- Turns a robot's shin: a link pulls or pushes it 50 mm from the knee axis.
- Datum: the knee axis, z outward from this lever's inner face.
- Shin: an aluminium stub with eight lobes of 3.2 mm radius on a 28.4 mm circle, and hollows of the same radius on a 33.2 mm circle. One lobe points at the link's joint. The stub itself is 0.01 mm smaller all round, and is set in retaining compound. The stub ends at z 5.5 and has an M10 thread in its middle.
- Link: 10 mm thick, from z 8.75 to 18.75, with a PTFE-lined bush of 20 mm bore. It must not slip off.
- Thigh: its face is at z −1, with a 56 mm opening round the axis. In that opening a bearing's inner ring begins at z −2.5.
- Cover: inner face at z 21.9.
- Load: 10.5 kN in the link, 300 N m at the knee, reversing. 600 a year.

With 10.5 kN on a joint that hangs out to one side, pin and arm are best in one piece. It is milled from quenched and tempered 42CrMo4, and the pin is induction hardened and ground for the bush.

The pin is 20 mm thick. The link's middle is 5.25 mm off the web, so it bends by 55 N m, or 72 MPa, and the bush sees 53 MPa. A 0.3 mm radius eases the pin's root. It clears the bush's 0.3 mm chamfer even when the link lies against the web. A 0.6 mm radius would reach 0.35 mm into the bush with the link in mid-play, and the bush's edge would climb it before the link has used its play. At the 0.3 mm radius the stress peaks at about 2.8 times the pin's 72 MPa, or 200 MPa; the quenched and tempered steel bears some 400 MPa in reversing load. An M8 thread through the pin takes a flat-headed screw that keeps the link on.

The web is 8.5 mm thick, which leaves the link 0.25 mm of play on each side. It tapers from a 48 mm hub to 28 mm round the pin.

Each lobe carries about 300 N m / (15.4 mm × 8) = 2.4 kN into aluminium, so length counts there. A 44 mm nose, 2.2 mm high, enters the thigh's opening, ends 0.3 mm short of the bearing ring, and makes the spline 7.7 mm long. The 3 mm wall left over it takes the M10 screw's head.

The part in build123d (millimetres):

```python
"""Knee lever."""

import math
from dataclasses import dataclass, replace
from typing import NamedTuple
from build123d import *

PLAY = 0.04  # of the pin in its bush, on the diameter
LEAD_IN = 0.4
METRIC = {2: (0.4, 2.4, 3.8, 1.5, 4.2), 2.5: (0.45, 2.9, 4.5, 2, 4.9), 3: (0.5, 3.4, 5.5, 2.5, 6.2), 4: (0.7, 4.5, 7, 3, 7.6),
          5: (0.8, 5.5, 8.5, 4, 9.2), 6: (1, 6.6, 10, 5, 10.6), 8: (1.25, 9, 13, 6, 14), 10: (1.5, 11, 16, 8, 17)}
X, Y, Z = Vector(1, 0, 0), Vector(0, 1, 0), Vector(0, 0, 1)
CUT = Mode.SUBTRACT


def face_of(arcs):
    """The face inside a chain of corners (one point) and arcs (three points), joined by straight lines."""
    edges = []
    for here, after in zip(arcs, arcs[1:] + arcs[:1]):
        if len(here) == 3:
            edges.append(Edge.make_three_point_arc(*here))
        if (after[0] - here[-1]).length > 1e-6:
            edges.append(Edge.make_line(here[-1], after[0]))
    return Face(Wire(edges))


def outline(*corners):
    """A polygon of corners (u, v) or (u, v, radius)."""
    points, arcs = [Vector(c[:2]) for c in corners], []
    for k, (corner, p) in enumerate(zip(corners, points)):
        if len(corner) == 2:
            arcs.append([p])
            continue
        a, b = (points[k - 1] - p).normalized(), (points[(k + 1) % len(points)] - p).normalized()
        half, r = math.acos(a.dot(b)) / 2, corner[2]
        arcs.append([p + a * (r / math.tan(half)), p + (a + b).normalized() * (r / math.sin(half) - r), p + b * (r / math.tan(half))])
    return face_of(arcs)


def belt(*wheels):
    """The outline of a belt laid anticlockwise round circles (u, v, radius); a negative radius makes a hollow, 0 a corner."""
    normals = [math.atan2(b[1] - a[1], b[0] - a[0]) - math.acos((a[2] - b[2]) / math.dist(a[:2], b[:2])) for a, b in zip(wheels, wheels[1:] + wheels[:1])]
    arcs = []
    for k, (u, v, r) in enumerate(wheels):
        sweep = (normals[k] - normals[k - 1]) % math.tau - math.tau * (r < 0)
        turns = [normals[k - 1] + sweep * share for share in ((0, 0.5, 1) if r else (0,))]
        arcs.append([Vector(u + r * math.cos(t), v + r * math.sin(t)) for t in turns])
    return face_of(arcs)


def disc(d, u=0, v=0):
    return Face(Wire.make_circle(d / 2, Plane((u, v, 0))))


def prism(faces, axis, start, end, mode=Mode.ADD):
    """Extrudes sketches along x (drawn in y, z), y (drawn in x, z) or z (drawn in x, y) between two coordinates."""
    plane, way = {"x": (Plane.YZ, X), "y": (Plane.XZ, Y), "z": (Plane.XY, Z)}[axis]
    faces = faces if isinstance(faces, list) else [faces]
    extrude([Pos(way * min(start, end)) * (plane * f) for f in faces], abs(end - start), dir=way, mode=mode)


def chamfered(profile):
    """Corners (radius, z) of a turned profile given as (diameter, z) or (diameter, z, chamfer)."""
    points, corners = [Vector(p[0] / 2, p[1]) for p in profile], []
    for k, (given, p) in enumerate(zip(profile, points)):
        ends = [p + (q - p).normalized() * given[2] for q in (points[k - 1], points[(k + 1) % len(points)])] if len(given) == 3 else [p]
        corners += [(e.X, e.Y) for e in ends]
    return corners


def bore(profile, places):
    """Cuts a stepped round hole, given as (diameter, z) from its mouth down, at each place."""
    section = Plane.XZ * outline(*chamfered([(0, profile[0][1]), *profile, (0, profile[-1][1])]))
    tool = Solid.revolve(section, 360, Axis.Z)
    add([place * tool for place in places], mode=CUT)


def circle_of(count, d, z=0, start=0.5):
    return [Rot(0, 0, (k + start) * 360 / count) * Pos(d / 2, 0, z) for k in range(count)]


@dataclass(frozen=True)
class Bolts:
    """A set of screws: each place lies under a head, with z pointing out. grip is the length that they clamp, sink the depth of their counterbores.
    Cap screws are class 12.9 and go in with thread locker."""
    d: float
    length: float
    grip: float
    places: list
    sink: float = 0
    head: str = "ISO4762"

    def moved(self, place):
        return replace(self, places=[place * p for p in self.places])

    def threads(self, depth):
        ends = [[tuple((p * Pos(0, 0, -z)).position) for z in (self.grip, self.grip + depth)] for p in self.places]
        return [{"male": False, "d": self.d, "pitch": METRIC[self.d][0], "from": a, "to": b} for a, b in ends]


def drill(*sets, draft=0):
    """Clearance holes and counterbores."""
    for b in sets:
        _, hole, _, _, seat = METRIC[b.d]
        bore(([(seat + draft * b.sink, b.sink), (seat, 0), (hole, 0)] if b.sink else [(hole, 0.5)]) + [(hole, -b.grip - 0.5)], b.places)


def tap(*sets, through=0):
    """Tapped holes: blind, with the tap drill two pitches deeper, or through a wall of that thickness."""
    for b in sets:
        pitch, end = METRIC[b.d][0], b.length + 1.6 * METRIC[b.d][0]
        floor = [(b.d, -b.grip - through)] if through else [(b.d, -end), (b.d - pitch, -end), (b.d - pitch, -end - 2 * pitch)]
        bore([(b.d, 0.3 - b.grip), *floor], b.places)


class Sleeve(NamedTuple):
    """A wrapped bush or drawn cup. It is sold oversize, and takes its size in its seat."""
    name: str
    sold_as: str
    d: float
    seat: float
    width: float
    floor: float = 0  # of a cup with a closed end


KNEE_CRANK = 50
CRANK_T = 8.5
LINK_T = 10
LINK_PLAY = 0.25
CRANK_PIN_ROOT = 0.3  # no more than the chamfer of the bush, which may come up against the web
KNEE_BUSH = Sleeve("Knee bush", "wrapped bush 20 x 23 x 10, steel-backed PTFE", 20, 23, LINK_T)
CRANK_PIN_TOP = CRANK_T + LINK_T + 2 * LINK_PLAY
KEEPER_BOLTS = Bolts(8, 12, 0, [Pos(KNEE_CRANK, 0, CRANK_PIN_TOP)])
LOBES, LOBE_R, LOBE_CIRCLES = 8, 3.2, (28.4, 33.2)  # the spline between lever and shin, 110 MPa on its flanks at peak
LEVER_NOSE, LEVER_WALL = 2.2, 3
LEVER_BOLTS = Bolts(10, 25, LEVER_WALL, [Pos(0, 0, CRANK_T)])


def crank_pin_profile(stock=0):
    """Corners (radius, z) of the pin, from the web up. stock: what is left on it for grinding."""
    r = (KNEE_BUSH.d - PLAY) / 2 + stock
    root = [(r, CRANK_T)] if stock else [(r + 2, CRANK_T), (r, CRANK_T, CRANK_PIN_ROOT)]
    return [*root, (r, CRANK_PIN_TOP - LEAD_IN - stock), (r - LEAD_IN - stock, CRANK_PIN_TOP)]


def crank_arm(hub_d, stock):
    """The web and, in one piece with it, the hardened pin on which the link runs."""
    prism(belt((0, 0, hub_d / 2), (KNEE_CRANK, 0, 14)), "z", 0, CRANK_T)
    add(Pos(KNEE_CRANK, 0, 0) * Solid.revolve(Plane.XZ * outline((0, CRANK_T), *crank_pin_profile(stock), (0, CRANK_PIN_TOP)), 360, Axis.Z))
    tap(KEEPER_BOLTS, through=CRANK_PIN_TOP)


def spline_outline(less=0):
    lobes, hollows = (circle_of(LOBES, d, start=start) for d, start in zip(LOBE_CIRCLES, (0, 0.5)))
    return belt(*((p.position.X, p.position.Y, way * LOBE_R - less / 2) for pair in zip(lobes, hollows) for p, way in zip(pair, (1, -1))))


stock = 0

with BuildPart() as lever:
    crank_arm(48, stock)
    prism(disc(44), "z", -LEVER_NOSE, 0)
    prism(spline_outline(), "z", -LEVER_NOSE, CRANK_T - LEVER_WALL, CUT)
    drill(LEVER_BOLTS)

result = lever.part
```
